A quartz tube filled with argon must never burst because both gas valves are shut. A bought relief valve, opening at 0.3 bar, protects it. Your part joins this valve to the steel cup that closes the tube.

From the cup's axis, its wall runs from 37 to 41.5 mm, with a 12 mm hole through it toward the back. The valve's face is to stand 56 mm from the axis. It has a G1/8 female thread, 7 mm deep, and seals on a copper washer 14 mm outside, 10 mm inside and 1 mm thick. The valve is 34 mm long, and fixed parts of the loader begin 118 mm behind the axis.

Argon enters at no more than 0.2 litres a minute. At other times the cup is pumped to 1.3 × 10⁻⁵ mbar, so the joint to the cup must be tight for good. The yearly number is 40.

The connection must be vacuum-tight at the cup and still let the valve be changed. So one end is welded and the other threaded, on a single piece turned from stainless 304 bar.

The 11.9 mm spigot is 6 mm long. It crosses the 4.5 mm wall and stands up to 1.5 mm proud inside, where it is welded without leaving a crevice toward the vacuum. A 14 mm collar stops it on the cup's outside and sets the valve's distance. Its other face is as wide as the copper washer and supports it fully.

The G1/8 thread ends 6 mm inside the valve, 1 mm short of its thread's end, so the washer seals before the thread bottoms. A groove 2 mm wide behind the thread lets the valve screw right home.

The 5 mm bore passes 0.2 l/min at only 0.17 m/s. At the groove, the thinnest place, the wall is (8.3 − 5) / 2 = 1.65 mm.

CAD program (FreeCAD, mm):

```python
"""Relief stub."""

import FreeCAD as App
import Part
from FreeCAD import Vector

PITCH = {3: 0.5, 4: 0.7, 5: 0.8, 6: 1, 8: 1.25}
G18, G14, G12 = (9.73, 0.907), (13.16, 1.337), (20.96, 1.814)  # ISO 228 pipe threads: diameter, pitch
M8 = (8, PITCH[8])
RELIEF = {G18: (8.3, 2), G12: (18.2, 3), M8: (6.2, 2.5)}  # behind a male thread: diameter, width
GASKET = {G18: (14, 10, 1), G14: (18, 13.5, 1.5), G12: (26, 21, 1.5)}  # DIN 7603 sealing washers: outside, bore, thickness
GASKET_T = {size: washer[2] for size, washer in GASKET.items()}
WELD_PLAY = 0.1
NECK_D = 83
NECK_BORE = 74
STUB_D = 12
STUB_BORE = 5
PORT_GRIP = 6
RELIEF_VALVE_Y = 56


def turned(points):
    """Revolves an outline of radii and heights about z."""
    corners = [Vector(r, 0, z) for r, z in points]
    face = Part.Face(Part.makePolygon(corners + corners[:1]))
    return face.revolve(Vector(0, 0, 0), Vector(0, 0, 1), 360)


def male_end(size, shoulder, tip):
    """The outline of a male thread from its shoulder to its tip: relief, thread and chamfer."""
    r, root, way = size[0] / 2, RELIEF[size][0] / 2, 1 if tip > shoulder else -1
    start = shoulder + way * RELIEF[size][1]
    return [(root, shoulder), (root, start), (r, start), (r, tip - way * (r - root)), (root, tip)]


def weld_spigot(hole, tip, shoulder):
    """The outline of an end that enters a hole as far as its shoulder, above it."""
    r = (hole - WELD_PLAY) / 2
    return [(r - 0.3, tip), (r, tip + 0.3), (r, shoulder)]


def threaded_stub(face, inside, outside):
    """Welded through a wall; G1/8 into a valve, whose face is z = 0. The three radii are about the tube's axis."""
    r, shoulder, root = GASKET[G18][0] / 2, -GASKET_T[G18], inside - 1.5 - face
    return turned([
        (STUB_BORE / 2, root),
        *weld_spigot(STUB_D, root, outside - face),
        (r, outside - face),
        (r, shoulder),
        *male_end(G18, shoulder, PORT_GRIP),
        (STUB_BORE / 2, PORT_GRIP),
    ])


result = threaded_stub(RELIEF_VALVE_Y, NECK_BORE / 2, NECK_D / 2)
Part.show(result)
```
